Long side member of a welded machine base, left side seen from the front, 2,014 between its end caps. Measure from the front end, the underside and the outer face; the top is 75 up.

- Levelling-foot bosses, 20 diameter, underside: 87 and 937.
- Clamp screws for an airtight hem, M6 rivet nuts (hole 9), top, 18 in from the outer face: 440, eleven from 539.5 at 136 pitch, and 1,999.
- Hood, M4 rivet nuts (hole 6), outer face, 55 up: 47, 212, 377.
- Fan bracket, M4 rivet nuts, top, 25 in: 97 and 277.
- Cables, 30 bushes at mid-height: inner face 347, outer face 1,777, both faces 1,994.5.
- Blanking plug 20, outer face, 20 up: 1,397.

Cross members weld to the inner face, two column outriggers to the outer. The worst load is 1.9 kN at 757, between the feet. Cables run inside. One per machine, 30 a year, indoors.

The member has to be beam, cable duct and clamping face at once, so a closed rectangular tube suits it: 45 x 75 x 2.3 in S235, sawn to 2,014 and drilled in a jig. It welds directly to the cross members.

Between the feet, 1.9 kN at 757 gives 1.9 x 670 x 180 / 850 = 270 N m. The section modulus is about 10,530 mm³, so the stress is 26 MPa. The wall could be thinner for strength alone.

All holes go through one wall only, except the rear cable way, which crosses the tube. The hem's 13 holes sit 4.5 outside the tube's centre line, where the clamp needs them. Rivet nuts give full threads in a 2.3 wall and can be set from outside, as nobody can reach inside a 2 m tube.

The part in CadQuery (millimetres):

```python
"""Left side rail, along y about its own axis, z up.

The front end is y = -1537, the underside z = -37.5 and the outer face x = -22.5.
PLUG_Z and HOOD_SCREW_Z count from the floor, 10 below the underside.
"""

import cadquery as cq

RIVET_NUT = {4: 6, 6: 9}
HALF, FLOOR_GAP = 425, 10
RAIL_W = 45
RAIL_H = 75
RAIL_WALL = 2.3
RAIL_X, RAIL_Z = HALF - RAIL_W / 2, FLOOR_GAP + RAIL_H / 2
BASE_FRONT, BASE_REAR, RAIL_CAP_T = -1540, 480, 3  # the ends of the base
WALL_Y = -1075
WALL_FLANGE = 40
FOOT_YS = (-1450, -600)
BOSS_D = 20
PLUG_Y, PLUG_Z, PLUG_D = -140, 30, 20
DUCT_D, DUCT_HOOD_Y, DUCT_COLUMN_Y, DUCT_REAR_Y = 30, -1190, 240, BASE_REAR - RAIL_W / 2  # cable ways
HEM_W = 20
KEDER_D = 6
HEM_X, HEM_FRONT, HEM_REAR = HALF - 2, WALL_Y - WALL_FLANGE + 2, BASE_REAR - 2
HEM_MID_X, HEM_END_YS = HEM_X - KEDER_D - HEM_W / 2, (HEM_FRONT + KEDER_D + HEM_W / 2, HEM_REAR - KEDER_D - HEM_W / 2)
HEM_MID_Y = (HEM_FRONT + HEM_REAR) / 2
HEM_SIDE_YS = [HEM_MID_Y + 136 * k for k in range(-5, 6)]
HOOD_SCREW_YS = (-1490, -1325, -1160)
HOOD_SCREW_Z = 65
FAN_BRACKET_SCREWS = [(-400, y) for y in (-1440, -1260)]


def bar(width, height, radius):
    return (
        cq.Workplane("XZ", origin=(0, BASE_REAR - RAIL_CAP_T, 0))
        .rect(width, height)
        .extrude(BASE_REAR - BASE_FRONT - 2 * RAIL_CAP_T)
        .edges("|Y")
        .fillet(radius)
    )


def tube(width, height, wall):
    return bar(width, height, 1.5 * wall).cut(bar(width - 2 * wall, height - 2 * wall, 0.5 * wall))


side = -1

top, out = RAIL_H / 2, side * RAIL_W / 2
top_face = cq.Workplane("XY", origin=(0, 0, top))
underside = cq.Workplane("XY", origin=(0, 0, -top))
outer_face = cq.Workplane("YZ", origin=(out, 0, 0))
inner_face = cq.Workplane("YZ", origin=(-out, 0, 0))

rail = (
    tube(RAIL_W, RAIL_H, RAIL_WALL)
    .copyWorkplane(top_face)
    .pushPoints([(side * (HEM_MID_X - RAIL_X), y) for y in (*HEM_SIDE_YS, *HEM_END_YS)])
    .circle(RIVET_NUT[6] / 2)
    .cutBlind(-RAIL_WALL)
    .copyWorkplane(underside)
    .pushPoints([(0, y) for y in FOOT_YS])
    .circle(BOSS_D / 2)
    .cutBlind(RAIL_WALL)
    .copyWorkplane(outer_face)
    .pushPoints([(y, HOOD_SCREW_Z - RAIL_Z) for y in HOOD_SCREW_YS])
    .circle(RIVET_NUT[4] / 2)
    .cutBlind(RAIL_WALL)
    .copyWorkplane(outer_face)
    .pushPoints([(PLUG_Y, PLUG_Z - RAIL_Z)])
    .circle(PLUG_D / 2)
    .cutBlind(RAIL_WALL)
    .copyWorkplane(outer_face)
    .pushPoints([(DUCT_REAR_Y, 0)])
    .circle(DUCT_D / 2)
    .cutBlind(RAIL_W)
    .copyWorkplane(outer_face)
    .pushPoints([(DUCT_COLUMN_Y, 0)])
    .circle(DUCT_D / 2)
    .cutBlind(RAIL_WALL)
    .copyWorkplane(inner_face)
    .pushPoints([(DUCT_HOOD_Y, 0)])
    .circle(DUCT_D / 2)
    .cutBlind(-RAIL_WALL)
    .copyWorkplane(top_face)
    .pushPoints([(x + RAIL_X, y) for x, y in FAN_BRACKET_SCREWS])
    .circle(RIVET_NUT[4] / 2)
    .cutBlind(-RAIL_WALL)
)

result = rail
```
